This insulating body holds three live copper strips, each 16 × 2.2 × 197.5 mm, flat above one another at 3.8 mm pitch, without rattle. Measured from the top strip's mid-plane, the strips' front edges and mid-length, 16.5 mm lugs leave forwards at ±30, ±53 and ±76 mm in sleeves 18.9 × 4.6 mm, which begin 6.6 mm ahead; lugs from the lower strips rise to the top plane between 5.6 and 12.2 mm ahead. End caps stop the strips with ribs reaching 3 mm in, 0.25 mm clear; their 9 mm long keys lie 0.1 to 5.8 mm ahead, with outer faces 2.4 mm above and 10.2 mm below, and take a 38 N pull each, and their tabs lie 8.7 to 10.1 mm ahead. Neighbouring strips push apart with 5.6 N/mm in a fault, at about 90 °C; creepage is at least 6.3 mm, flammability V-0, height at most 20 mm, and 20,000 are needed a year.

The strips need long parallel slots, so I extrude one open section in V-0 polycarbonate, saw it to 197.5 + 2 × 3.25 = 204 mm and mill the rest from the open side.

Three 2.4 mm chambers with 1.4 mm partitions give the 3.8 mm pitch. An extruded slot varies by about ±0.1 mm, so a bead that pressed the strip under the roof with 0.04 mm of grip could leave it 0.06 mm loose to rattle, or spread its chamber by 0.14 mm. The bead in each floor therefore leaves the strip 0.06 mm of play, which becomes 0.04 mm of grip in the narrowest slot and 0.16 mm of play in the widest. Two dabs of neutral-cure silicone in each chamber, laid at the strip's front edge once it is in, hold it still. They are of the alkoxy kind, as oxime can crack polycarbonate and corrode copper.

The fault load sets the walls. At 3 mm the back wall sees 5.6 × 9.9 / 1.5 + 5.6 / 3 = 39 MPa, just under the hot yield of about 40 MPa. The walls are thinner only ahead of the strips, outside the bending: 1.6 mm at the keyways.

Six notches, 20.9 mm wide, clear the sleeves by 1 mm at each side. They are 4.5 mm deep, which leaves 5.6 mm of partition ahead of the strips. With its 1.4 mm edge that makes 7.0 mm of creepage. Between notches the partitions stop 1.5 mm behind the mouth, to let the cap tabs in.

CAD program (CadQuery, mm):

```python
"""Housing. x = 0 is mid-length, y = 0 the open side and z = 0 the underside.

The strips' front edges lie at y = 10.1, the top strip's mid-plane at z = 11.9.
"""

import cadquery as cq

LENGTH = 208
DEVICE_PITCH = 106  # like phase to like phase
POLE_PITCH = 23
THICK = 2.2
LUG_WIDTH = 16.5  # 6.5 of air between phases; 6 with all the end play taken up
SPINE_WIDTH = 16
STEPS = {"L1": (2, 90), "L2": (1, 60), "L3": (0, 0)}  # chambers below the lugs, angle of the step
DEPTH = 29.5
WALL = 3
MOUTH_WALL = 2  # the outer walls taper to this at the open side
PARTITION = 1.4
SLOT = 2.4  # chamber for one spine
BEAD_R = 0.75  # a bead on the floor of each chamber keeps the spine close under its roof
BEAD_PLAY = 0.06  # the slot varies by 0.1 either way; two dabs of silicone hold the spine
KEYWAY_Y = 4.2  # a keyway in each outer wall runs from here to the spines
KEYWAY_WALL = 1.6
LIP_WIDTH = 3
LIP_STEP = 1  # the bottom wall has the same lip, so that one cap fits both ends
PARTITION_Y = 1.5  # the partitions end behind the tabs of the caps
EDGE_R = 0.4
NOTCH_DEPTH = 4.5  # leaves 7 of creepage from a lug to the next spine, and runs out into the keyways
NOTCH_PLAY = 1  # beside a sleeve
NOTCH_BOTTOM, NOTCH_TOP = 1.9, 14.5  # 0.3 clear of the sleeves
NOTCH_R = 2.2
SLEEVE_WALL = 1.2
CAP_THICK = 2
CHAMBER_PITCH = SLOT + PARTITION
HEIGHT = 2 * (WALL + CHAMBER_PITCH) + SLOT
CHAMBER_Z = [HEIGHT / 2 + i * CHAMBER_PITCH for i in (-1, 0, 1)]
HOUSING_LENGTH = LENGTH - 2 * CAP_THICK
CHAMBER_DEPTH = DEPTH - WALL
SPINE_BACK = CHAMBER_DEPTH - EDGE_R  # it seats in the rounded corner of its chamber
SPINE_FRONT = SPINE_BACK - SPINE_WIDTH
SPINE_Y = SPINE_BACK - SPINE_WIDTH / 2
NOTCH_WIDTH = LUG_WIDTH + 2 * (SLEEVE_WALL + NOTCH_PLAY)
NOTCH_HEIGHT = NOTCH_TOP - NOTCH_BOTTOM
NOTCH_Z = NOTCH_BOTTOM + NOTCH_HEIGHT / 2
LUG_X = {phase: [(i - 1) * POLE_PITCH + side * DEVICE_PITCH / 2 for side in (-1, 1)] for i, phase in enumerate(STEPS)}
NOTCH_X = sorted(x for pair in LUG_X.values() for x in pair)


def housing_section():
    """The extruded section, as (y, z): three chambers between two outer walls, each with a lip and a keyway."""
    lip = [(LIP_WIDTH, 0), (LIP_WIDTH, LIP_STEP), (0, LIP_STEP)]
    keyway = [(0, MOUTH_WALL), (KEYWAY_Y, WALL), (KEYWAY_Y, KEYWAY_WALL), (SPINE_FRONT, KEYWAY_WALL),
              (SPINE_FRONT, WALL)]
    partition = [(CHAMBER_DEPTH, WALL), (CHAMBER_DEPTH, WALL + SLOT), (PARTITION_Y, WALL + SLOT),
                 (PARTITION_Y, WALL + CHAMBER_PITCH), (CHAMBER_DEPTH, WALL + CHAMBER_PITCH)]
    lower = [(DEPTH, 0)] + lip + keyway + partition
    return lower + [(y, HEIGHT - z) for y, z in reversed(lower)]


def is_lip_root(edge):
    """Whether a lengthwise edge is the inner corner of a lip, which stays sharp."""
    c = edge.Center()
    return abs(c.y - LIP_WIDTH) < 0.01 and LIP_STEP / 2 < c.z < HEIGHT - LIP_STEP / 2


end = (-HOUSING_LENGTH / 2, 0, 0)
beads = (
    cq.Workplane("YZ", origin=end)
    .pushPoints([(SPINE_Y, z + SLOT / 2 - THICK - BEAD_PLAY - BEAD_R) for z in CHAMBER_Z])
    .circle(BEAD_R)
    .extrude(HOUSING_LENGTH)
)
housing = (
    cq.Workplane("YZ", origin=end)
    .polyline(housing_section())
    .close()
    .extrude(HOUSING_LENGTH)
    .edges("|X")
    .filter(lambda e: not is_lip_root(e))
    .fillet(EDGE_R)
    .union(beads)
)

# A notch for each sleeve, through the partitions and the upper lip
notches = (
    cq.Workplane("XZ")
    .pushPoints([(x, NOTCH_Z) for x in NOTCH_X])
    .rect(NOTCH_WIDTH, NOTCH_HEIGHT)
    .extrude(-NOTCH_DEPTH)
    .edges("|Y")
    .fillet(NOTCH_R)
)
lip_gaps = (
    cq.Workplane("XY", origin=(0, 0, HEIGHT / 2))
    .pushPoints([(x, LIP_WIDTH / 2) for x in NOTCH_X])
    .rect(NOTCH_WIDTH, LIP_WIDTH)
    .extrude(HEIGHT)
)

result = housing.cut(notches).cut(lip_gaps)
```
